On one leg of a travelling welding portal, a short arm sticks out sideways, and a limit switch has to hang low beside the floor bed. Please design the upright between them.

Heights are from the floor. The arm's end face is 200 mm wide along the travel, and runs from 595 to 715 mm. A cover plate lies over arm and upright at 715 mm. The switch's mounting plate closes the bottom at 290 mm; it is 80 mm deep away from the arm, and 200 mm wide. The switch weighs 0.8 kg and senses across an 8 mm gap, so it must not wander. Allow for someone kicking the lower end with 500 N. It is a dusty indoor shop, and we need 12 a year.

An 8 mm sensing gap makes this a question of stiffness, not strength. I use S235 hollow section, 80 x 200 x 4 mm, sawn square to 425 mm.

The 200 mm side matches the arm's end face, so their sides line up, and the arm's top and bottom walls meet the flat of the post. The post's corners are rounded to 8 mm, though, so the arm's 4 mm side walls stand off it by 1 mm at their inside and 8 mm at their outside. The welder must fill these two upright grooves over the arm's full height. The 80 x 200 mm end gives the switch plate a full rim to weld to.

A 500 N kick at the bottom acts 305 mm below the arm: 152 N m. Across the 80 mm depth the section modulus is about 64,000 mm³, so the stress is 2.4 MPa, and the post's own bending moves the bottom by about 0.01 mm. A slimmer tube would carry that too, but would need adapter plates at both joints. One saw cut at each end is all the work in it.

The part in OpenSCAD (millimetres):

```openscad
// Outrigger post.

$fn = 96;

eps = 0.01;

TUBE_WALL = 4;
OUTRIGGER_Y = [390, 590];
OUTRIGGER_X = 460;
OUTRIGGER_Z = [290, 715];
OUTRIGGER_POST = 80;

OUTRIGGER_W = OUTRIGGER_Y[1] - OUTRIGGER_Y[0];
OUTRIGGER_MID = (OUTRIGGER_Y[0] + OUTRIGGER_Y[1]) / 2;

module centred(w, h, r) {
    offset(r = r)
        square([w - 2 * r, h - 2 * r], center = true);
}

// EN 10219 tube, its corners twice the wall.
module hollow_section(w, h, wall, length) {
    difference() {
        linear_extrude(length)
            centred(w, h, 2 * wall);
        translate([0, 0, -eps])
            linear_extrude(length + 2 * eps)
                centred(w - 2 * wall, h - 2 * wall, wall);
    }
}

translate([OUTRIGGER_X - OUTRIGGER_POST / 2, OUTRIGGER_MID, OUTRIGGER_Z[0]])
    hollow_section(OUTRIGGER_POST, OUTRIGGER_W, TUBE_WALL, OUTRIGGER_Z[1] - OUTRIGGER_Z[0]);
```
